A drone's satellite and inertial module must be shielded from rotor shake. It stands on four soft mounts, one at each corner of a 20 mm square.

- Module: 4.9 g, on a 1 mm plate with 2.6 mm holes.
- Deck below: also 1 mm thick, with 2.6 mm holes in line.
- Gap between the two plates, face to face: 4 mm.
- The rotors hover at 8,700 rpm, which is 145 Hz. Aim for a natural frequency near half of that.
- Fitted by hand from either side, with no other fasteners.
- Outdoor use up to 40 °C.
- Yearly need: 200,000.

At half the rotor speed, a mount passes 1 / (2² - 1), or about a third of the shake. For 4.9 g that means roughly 1 N/mm over four mounts, which calls for soft silicone, 30 Shore A, and a thin waist.

The waist is 1.1 mm across and 2.7 mm long. With a modulus of 0.7 MPa, four of them give 4 × 0.7 × 0.95 / 2.7 = 0.99 N/mm, or about 71 Hz. The rounded ends of the waist stiffen it a little, and silicones of this hardness can reach 1.1 MPa, which would give about 90 Hz, so the frequency must be measured.

That is the bounce up and down. Sideways the waists bend, and with a second moment of area of 0.072 mm⁴ four of them give only 4 × 12 × 0.7 × 0.072 / 2.7³ = 0.12 N/mm, or about 25 Hz. This is well below the half aimed at. It passes even less of the rotors' shake, but the module can sway when the drone turns or brakes sharply, so this frequency must be measured too, and the inertial sensor's signal checked in such turns.

A 4 mm disc at each end of the waist sets the 4 mm gap. Beyond it a 2.6 mm neck fills the plate's hole, and a 3.6 mm bead with a tapered tip holds behind it. The tip alone would jam 0.3 mm into the 1 mm thick plate, with nothing on the far side to grip, and the thin waist buckles if the bead is pushed. So each tip has a tail 2 mm across and 6 mm long, of which 5 mm shows beyond the plate when the bead meets the hole. The tail is pulled by hand and then cut off flush with the tip. Both ends are alike, so it fits either way up. The mould parts through the axis.

CAD program (CadQuery, mm):

```python
"""Sensor damper."""

import cadquery as cq

DECK_T = 1
DAMPER_GAP, DAMPER_NECK, DAMPER_D, DAMPER_BEAD = 4, 2.6, 4, 3.6
SENSOR_WAIST = 1.1
TAIL_D, TAIL_L = 2, 6  # pulls the bead through its hole, and is then cut off

half = [
    (0, 2 + TAIL_L / DECK_T),
    (TAIL_D / 2, 2 + TAIL_L / DECK_T),
    (TAIL_D / 2, 2),
    (DAMPER_BEAD / 2, 1.3),
    (DAMPER_BEAD / 2, 1),
    (DAMPER_NECK / 2, 1),
    (DAMPER_NECK / 2, 0),
    (DAMPER_D / 2, 0),
    (DAMPER_D / 2, -0.5),
    (SENSOR_WAIST / 2, -0.65),
]
half = [(r, DAMPER_GAP / 2 + z * DECK_T) for r, z in half]

result = (
    cq.Workplane("XZ")
    .polyline(half + [(r, -z) for r, z in reversed(half)])
    .close()
    .revolve(360, (0, 0), (0, 1))
    # both ends of the waist
    .edges("%CIRCLE")
    .edges(cq.selectors.RadiusNthSelector(0))
    .fillet(0.5)
)
```
